- Shuts in the signal plug on a motor's encoder, so that vibration can't work it loose. Removed by hand for service.
- Heights count from a step on the encoder. Above it stands a neck of 32.6 diameter, with a groove 2.4 wide and 0.5 deep centred at height 2.6.
- On the neck, up to 16.2, stands a round case of 30 diameter with a flat 6 from the axis.
- Beside the flat, the plug is centred 10 from the axis; it is 10 wide and tops out at 16.7. Its wires leave upward and turn outward.
- Other leads run past, 18.7 from the axis.
- The motor's lid lies at 28.1.
- It must fit only with its opening at the plug.
- 20,000 yearly.

A cup over the whole encoder top can hold the plug down without screws. It is moulded in flame-retardant PA6 with 1.2 mm walls, and at 17.75 mm radius it stays clear of the passing leads.

Four fingers, cut free by slits 11.5 mm long, carry beads that snap into the groove. A bead must spring out 0.52 mm over a lever of 8.9 mm, a strain of 1.5 x 1.2 x 0.52 / 8.9² = 1.2%, which PA6 takes repeatedly.

The slot for the wires is 7.6 mm wide at most, so the 10 mm plug can't follow them out. Two inner ribs stand just outside the case's flat and block any other position.

A rib on top, 8.9 mm high, is the handle. It ends 0.7 mm under the motor's lid, so in a closed motor the beads can't leave their groove.

CAD program (CadQuery, mm):

```python
"""Plug guard. A cup whose four fingers snap on the encoder; its slot passes the wires and is too narrow for the plug."""

import math
import cadquery as cq

LENGTH = 154.5
HOUSING_L = 109.5
ROOM_FLOOR = 0.5
FLOOR_AT = HOUSING_L + ROOM_FLOOR
COVER_WALL = 2.4
ENCODER_D = 36
ENCODER_STEP = 14
ENCODER_NECK_D = 32.6
JACK_OUT = 10
JACK_T = 3.6
GEAR_CASE_FLAT = 6
GUARD_WALL, GUARD_L, GUARD_DRAFT, GUARD_PLAY, GUARD_WINDOW_W = 1.2, 18.5, 1.2, 0.25, 7.6
PULL_FROM, PULL_TO, PULL_GAP = -11, 5, 0.7  # the rib that the guard is pulled by ends so far from the cover
GUIDE_SIDE, GUIDE_FROM, GUIDE_T = 7, 8.5, 0.9  # two ribs inside it stand against the gear case's flat
BEAD, BEAD_L, BEAD_UP = 0.75, 2.4, 2.6
FINGERS, FINGER_ARC, FINGER_L, SLIT_W = 4, 22, 11.5, 2.2


def slope(degrees):
    return math.tan(math.radians(degrees))


def opening(start, width, height):
    """A cutter along +x from x = start, standing on z = 0 and narrowing upwards."""
    top_width = width - 2 * height / slope(88)
    return (
        cq.Workplane("YZ", origin=(start, 0, 0))
        .polyline([(-width / 2, 0), (width / 2, 0), (top_width / 2, height), (-top_width / 2, height)])
        .close()
        .extrude(ENCODER_D)
    )


GUARD_IN = ENCODER_NECK_D / 2 + GUARD_PLAY
PULL_TOP = LENGTH - COVER_WALL - PULL_GAP - FLOOR_AT - ENCODER_STEP


def guard_outside():
    """With its pull rib, which the cover backs: the guard cannot come off in a closed motor."""
    r = GUARD_IN + GUARD_WALL
    pull_rib = (
        cq.Workplane("XY", origin=((PULL_FROM + PULL_TO) / 2, 0, GUARD_L))
        .slot2D(PULL_TO - PULL_FROM, GUARD_WALL)
        .extrude(PULL_TOP - GUARD_L, taper=GUARD_DRAFT / 2)
    )
    return (
        cq.Workplane("XY")
        .circle(r)
        .extrude(GUARD_L, taper=GUARD_DRAFT)
        .faces(">Z")
        .edges()
        .fillet(1.5 * GUARD_WALL)
        .union(pull_rib)
    )


top = GUARD_L - GUARD_WALL
barb = [
    (GUARD_IN - z * slope(GUARD_DRAFT) - more, z)
    for more, z in ((-0.1, BEAD_UP - BEAD_L / 2), (BEAD - 0.03, BEAD_UP), (-0.1, BEAD_UP + BEAD_L / 2))
]

# the ribs that let it on one way only
guides = (
    cq.Workplane(cq.Plane(origin=(0, 0, GUARD_L), xDir=(1, 0, 0), normal=(0, 0, -1)))
    .pushPoints([(GEAR_CASE_FLAT + GUARD_PLAY + GUARD_IN / 2, y) for y in (GUIDE_SIDE, -GUIDE_SIDE)])
    .rect(GUARD_IN, GUIDE_T)
    .extrude(GUARD_L - GUIDE_FROM, taper=GUARD_DRAFT / 2)
)
room = (
    cq.Workplane("XY")
    .circle(GUARD_IN)
    .extrude(top, taper=GUARD_DRAFT)
    .faces(">Z")
    .edges()
    .fillet(GUARD_WALL / 2)
    .cut(guides)
)

guard = guard_outside().cut(room)
bead = cq.Workplane("XZ").polyline(barb).close().revolve(FINGER_ARC, (0, 0, 0), (0, 1, 0))
slit = opening(GUARD_IN - 2 * BEAD, SLIT_W, FINGER_L)
for k in range(FINGERS):
    start = (k + 0.5) * 360 / FINGERS - FINGER_ARC / 2
    guard = guard.union(bead.rotate((0, 0, 0), (0, 0, 1), start))
    for angle in (start, start + FINGER_ARC):
        guard = guard.cut(slit.rotate((0, 0, 0), (0, 0, 1), angle))
guard = guard.cut(opening(JACK_OUT - JACK_T / 2, GUARD_WINDOW_W, GUARD_L + 1))

result = guard
```
